Please design the holder for six crimp splice protectors, each 30 long, 3 high and 1.2 thick, lying side by side on edge. A technician presses them in from above with a finger, and they must stay in when the tray is turned over.

Datum: the tray's floor, z = 0, under the holder's centre. The floor has two 3.0 mm holes, 25 apart along the protectors' length, 1.2 deep. Two catches in the middle of the long sides, 6 wide, stand 17.2 apart and hook 0.55 inward at z 7.0. The next tray's underside is at z 8.8. Fibres leave at both ends, and the length may be up to 36.

The loads are a protector's own weight and a light tug on its fibre. Dry indoor use, 16,000 a year.

Staying in upside down calls for a spring and a barb in each slot, so I use acetal. Six slots of 1.3 mm between 1.3 mm fins give a width of 16.9, which fits between the catches. The outer fins end at z 6.9, just under the hooks.

Two fingers a slot, 4 wide and 0.9 thick, press the protector against the opposite fin. Their nubs leave 1.05 mm for its 1.2; the barbs above close to 0.85. Passing a barb bends a finger by 0.35 over about 6.2 mm, a strain of 1.2 %.

The protector lies on three ribs, which puts its top edge just under the barbs. Two higher end ribs, 30.4 apart, stop it sliding along. The fingers reach z 8.5, below the next tray.

Windows in the base let the mould form the barbs without a slide. Two chamfered 2.8 mm pegs enter the floor's holes.

The model, in CadQuery:

```python
"""Splice comb. In each slot two fingers press the protector against the opposite fin, and their barbs close over it."""

import cadquery as cq

DRAFT = 0.5
CASSETTE_FLOOR = 1.2
SPLICES, SPLICE_L, SPLICE_H = 12, 30, 3  # crimp protectors 30 x 3 x 1.2
SLOTS, SLOT_W, FIN_T, FIN_H = SPLICES // 2, 1.3, 1.3, 5.7
SLOT_PITCH = SLOT_W + FIN_T
RIB_T, SEAT_RIB_H, END_RIB_H = 1, 3, 4  # a protector lies on three ribs, between two higher ones
FINGER_X, FINGER_W, FINGER_T, FINGER_H, FINGER_GAP = 7.5, 4, 0.9, 7.3, 1  # two sprung fingers to a slot
NUB, BARB = 0.3, 0.5  # a finger's nub leaves 1.05 of the slot, and the barb above it 0.85
BARB_Z = SEAT_RIB_H + SPLICE_H + BARB - NUB
COMB_L = SPLICE_L + 0.4 + 2 * RIB_T
COMB_W = SLOTS * SLOT_PITCH + FIN_T
COMB_PEGS = 25
COMB_PEG_D = 3

top = SEAT_RIB_H + SPLICE_H
face, back, lean = 0.08, 0.08 - FINGER_T, 0.07  # of a finger, from the side of its slot

windows = (  # the fingers bridge these windows
    cq.Workplane("XY")
    .rarray(2 * FINGER_X, 1, 2, 1)
    .rect(FINGER_W, COMB_W)
    .extrude(CASSETTE_FLOOR)
)
comb = (
    cq.Workplane("XY")
    .box(COMB_L, COMB_W, CASSETTE_FLOOR, centered=(True, True, False))
    .cut(windows)
)

# the fins stop short of the fingers
clear = FINGER_W / 2 + FINGER_GAP
end_l, middle_l = COMB_L / 2 - FINGER_X - clear, 2 * (FINGER_X - clear)
end_x = (COMB_L - end_l) / 2
for x, length in ((-end_x, end_l), (0, middle_l), (end_x, end_l)):
    fins = (
        cq.Workplane("XY", origin=(x, 0, CASSETTE_FLOOR))
        .rarray(1, SLOT_PITCH, 1, SLOTS + 1)
        .rect(length, FIN_T)
        .extrude(FIN_H, taper=DRAFT)
    )
    comb = comb.union(fins)

for pitch, count, height in ((COMB_PEGS / 2, 3, SEAT_RIB_H), (COMB_L - RIB_T, 2, END_RIB_H)):
    ribs = (
        cq.Workplane("XY", origin=(0, 0, CASSETTE_FLOOR))
        .rarray(pitch, 1, count, 1)
        .rect(RIB_T, COMB_W - FIN_T)
        .extrude(height, taper=DRAFT)
    )
    comb = comb.union(ribs)

# one finger, its sides drafted above the holder's base
gaps = (
    cq.Workplane("XY", origin=(0, 0, CASSETTE_FLOOR))
    .rarray(FINGER_W + FINGER_GAP, 1, 2, 1)
    .rect(FINGER_GAP, COMB_W)
    .extrude(FINGER_H, taper=-DRAFT)
)
finger = (
    cq.Workplane("YZ", origin=(0, -SLOT_W / 2, CASSETTE_FLOOR))
    .polyline([
        (back, -CASSETTE_FLOOR), (face, -CASSETTE_FLOOR), (face + lean, top - 0.9), (NUB, top - 0.5), (NUB, top),
        (BARB, BARB_Z), (BARB, BARB_Z + 0.2), (face, FINGER_H), (back, FINGER_H), (back - lean, BARB_Z),
    ])
    .close()
    .extrude(FINGER_W / 2, both=True)
    .cut(gaps)
)
fingers = (
    cq.Workplane("XY")
    .rarray(2 * FINGER_X, SLOT_PITCH, 2, SLOTS)
    .eachpoint(lambda loc: finger.val().moved(loc))
)
comb = comb.union(fingers)

pegs = (
    cq.Workplane("XY")
    .rarray(COMB_PEGS, 1, 2, 1)
    .circle(COMB_PEG_D / 2 - 0.1)
    .extrude(0.1 - CASSETTE_FLOOR)
)
comb = comb.union(pegs).faces("<Z").edges().chamfer(0.4)

result = comb
```
